- The part grips a drone's folded arm during transport. The arm is pushed in and pulled out sideways by hand.
- Datum: the tube's axis. The arm tube is carbon, 40 mm outside, and mustn't be scratched.
- Behind the part is a rigid seat of 52 mm diameter, 22 mm long along the tube. It wraps about 234° and leaves the rest open as the mouth. The part is bonded into it.
- In 5 g jolts the arm presses with 170 N across the mouth, and about 50 N of that can act out through it.
- Sun, dust, pesticide and a daily hose-down.
- 2,000 a year.

A hard clip would mark the carbon tube, so the whole grip is a C of EPDM, compression-moulded, which stands weather and washing.

Between the 52 mm seat and the tube there is 6 mm. The wall is 6.2 mm and the free bore 39.6 mm, so the closed jaw presses lightly on the tube and doesn't rattle. The C covers 218°, and its round lips add about 8° at each end. That fills the seat, so rigid material backs the rubber right up to the lips.

The lips leave a gap of 37.1 mm for a 40 mm tube. Each must give by about 1.5 mm, and that is the snap. Their round ends guide the tube in.

The jaw is 20 mm long, inside the 22 mm seat. Pressed with 170 N, it sees 170/(20 × 40) = 0.2 MPa. The pull needed to free the tube has to be measured, against the 50 N that it must hold.

The part in CadQuery (millimetres):

```python
"""Clip jaw."""

import math
import cadquery as cq

TUBE_D = 40
JAW_D = 52
JAW_WRAP = 218
JAW_W = 20
JAW_TIGHT = 0.4


def make_clip_jaw():
    """A rubber C that the folded tube snaps into, backed by the bracket up to its lips and drawn as tight as it is empty; it opens toward +x."""
    mouth, bore = math.radians((360 - JAW_WRAP) / 2), TUBE_D - JAW_TIGHT
    c, s = math.cos(mouth), math.sin(mouth)
    outer_r, inner_r = JAW_D / 2, bore / 2
    mid_r, lip_r = (outer_r + inner_r) / 2, (outer_r - inner_r) / 2
    # crown of the rounded upper lip
    tip_x, tip_y = mid_r * c + lip_r * s, mid_r * s - lip_r * c
    return (
        cq.Workplane("XY")
        .workplane(offset=-JAW_W / 2)
        .moveTo(outer_r * c, outer_r * s)
        .threePointArc((-outer_r, 0), (outer_r * c, -outer_r * s))
        .threePointArc((tip_x, -tip_y), (inner_r * c, -inner_r * s))
        .threePointArc((-inner_r, 0), (inner_r * c, inner_r * s))
        .threePointArc((tip_x, tip_y), (outer_r * c, outer_r * s))
        .close()
        .extrude(JAW_W)
    )


result = make_clip_jaw()
```
